On the palm side of a prosthetic little finger, the root is open between two cheeks 13.9 mm apart, and a steel drive strap lies in the gap; this part bridges it, so that nothing the hand holds catches there. Its seat is flat, with two bosses, from 4.4 to 8.5 mm either side of the finger's middle, each with a pilot hole at 6.3 mm for a 1.6 mm thread-forming screw with a 3.2 mm head, and the holes lie 5.7 mm from the knuckle axle toward the tip. The strap stays more than 1 mm behind the seat, its screw head ends 2.9 mm from the axle, and the seat's recess ends 3 mm and 10 mm from the axle; expect a press of 20 N in the middle, sweat, and 150 pieces a year.

A flat bridge does the job, so this is a plain strip of 1 mm aluminium 5052-H32. It is laser-cut without tooling, tumbled to take off the edges, and anodised against sweat.

- It is 17 mm long, which covers the gap and both bosses.
- It is 5 mm wide, from 3.2 to 8.2 mm above the axle. That clears the strap's screw head and stays inside the recess.
- The holes are 12.6 mm apart and 2 mm wide. They leave 0.2 mm round each screw for the pilot holes' tolerance, and the 3.2 mm heads still cover them.
- 20 N in the middle bends it with 20 × 12.6/4 = 63 N mm. Over a section modulus of 0.83 mm³ that is 76 MPa, well below the yield of about 190 MPa.
- The corners are rounded to 1.5 mm, since the plate lies where the hand touches things.

CAD program (build123d, mm):

```python
"""Knuckle guard. The origin lies on the seat, midway between the holes and 5.7 mm from the knuckle axle; x runs across the finger, y toward its tip, z out of the seat."""

import math
from build123d import *

GUARD_W = 17
GUARD_Z = (3.2, 8.2)
GUARD_T = 1
GUARD_SCREW_X = 6.3
GUARD_HOLE = 2


def belt_runs(circles):
    """The straight runs of a belt round the circles: where each starts and ends."""
    runs = []
    for (ax, ay, ar), (bx, by, br) in zip(circles, [*circles[1:], circles[0]]):
        out = math.atan2(by - ay, bx - ax) - math.acos((ar - br) / math.hypot(bx - ax, by - ay))
        runs.append(((ax + ar * math.cos(out), ay + ar * math.sin(out)), (bx + br * math.cos(out), by + br * math.sin(out))))
    return runs


def belt(circles):
    runs, edges = belt_runs(circles), []
    for (before, arrive), (leave, onward) in zip([runs[-1], *runs], runs):
        if math.dist(arrive, leave) > 1e-6:
            edges.append(Edge.make_tangent_arc(arrive, Vector(arrive) - Vector(before), leave))
        edges.append(Edge.make_line(leave, onward))
    return Face(Wire(edges))


def both(half):
    return -half, half


def rounded_box(x, y, r):
    return [(x[0] + r, y[0] + r, r), (x[1] - r, y[0] + r, r), (x[1] - r, y[1] - r, r), (x[0] + r, y[1] - r, r)]


GUARD = rounded_box(both(GUARD_W / 2), both((GUARD_Z[1] - GUARD_Z[0]) / 2), 1.5)

with BuildPart() as guard:
    extrude(belt(GUARD), GUARD_T, dir=(0, 0, 1))
    with Locations(*[(x, 0) for x in both(GUARD_SCREW_X)]):
        Hole(GUARD_HOLE / 2)

result = guard.part
```
